- Purpose: let an 8.5 kg battery pack slide 50 mm fore and aft in an aluminium tube of 203.2 mm bore.
- The pack has two bays, each 100 mm long between plates 201 mm across. Four M3 studs run through both bays, and one runner sits on each stud in each bay.
- From the tube's axis, the two lower studs lie at 95.75 mm, 36.6° either side of the keel. The two upper ones lie at 95.4 mm.
- Beside each stud are two battery cells, 26.2 mm in diameter, centred at 82.8 mm and 9.15° to each side.
- Load: about 26 N on each lower runner, dry, at 3 mm/s.
- Quantity: 320 a year.

The runner must stand out past the 201 mm plates yet fit between two cells. At 11.5 mm across, its outer side reaches a radius of 101.5 mm on the lower studs: 1 mm beyond the plates and 0.1 mm short of the bore. On the upper studs it clears the cells by only 0.1 mm, so there is no room for a larger one.

Acetal slides dry on aluminium without grease, and 26 N over 100 mm of length is a light load. The 3.5 mm bore slips over the M3 stud.

Each piece also spaces its two plates, so the length of 100 mm matters and the ends must be square. A plain acetal tube does all of this. But 11.5 x 3.5 mm is not a stock size, and a saw leaves neither a true length nor square ends, so each piece is turned from 12 mm acetal rod, drilled from both ends and faced to 100 mm.

The part in FreeCAD (millimetres):

```python
"""Short runner, drawn in place on an upper stud of the forward bay: it lies along Y from y = 404 to 504, with +Z up. The tube's axis runs along Y at x = 0, z = 106.35."""

import math
import FreeCAD as App
import Part
from FreeCAD import Vector


def polar(r, angle):
    return r * math.cos(math.radians(angle)), r * math.sin(math.radians(angle))


HULL_D = 212.7
R = HULL_D / 2
HULL_BORE = 203.2
CELL_L = 50
OUTER_STEP = 18.3
PACK_T = 3
RUNNER_D = 11.5
RUNNER_BORE = 3.5
RUNNER_AT = (HULL_BORE - RUNNER_D) / 2
PITCH_RUNNERS = [polar(RUNNER_AT - play, 270 + k * OUTER_STEP) for k, play in ((-7, 0.45), (-2, 0.1), (2, 0.1), (7, 0.45))]  # it rides on the lower pair
PITCH_PACK_X, HALF_PACK = 401, 2 * CELL_L


def runner_of(length, start):
    along = Vector(0, 1, 0)
    rod = Part.makeCylinder(RUNNER_D / 2, length, start, along)
    bore = Part.makeCylinder(RUNNER_BORE / 2, length, start, along)
    return rod.cut(bore)


def make_short_runner(start):
    return runner_of(HALF_PACK, start)


y, z = PITCH_RUNNERS[0]
result = make_short_runner(Vector(-y, PITCH_PACK_X + PACK_T, R + z))
Part.show(result)
```
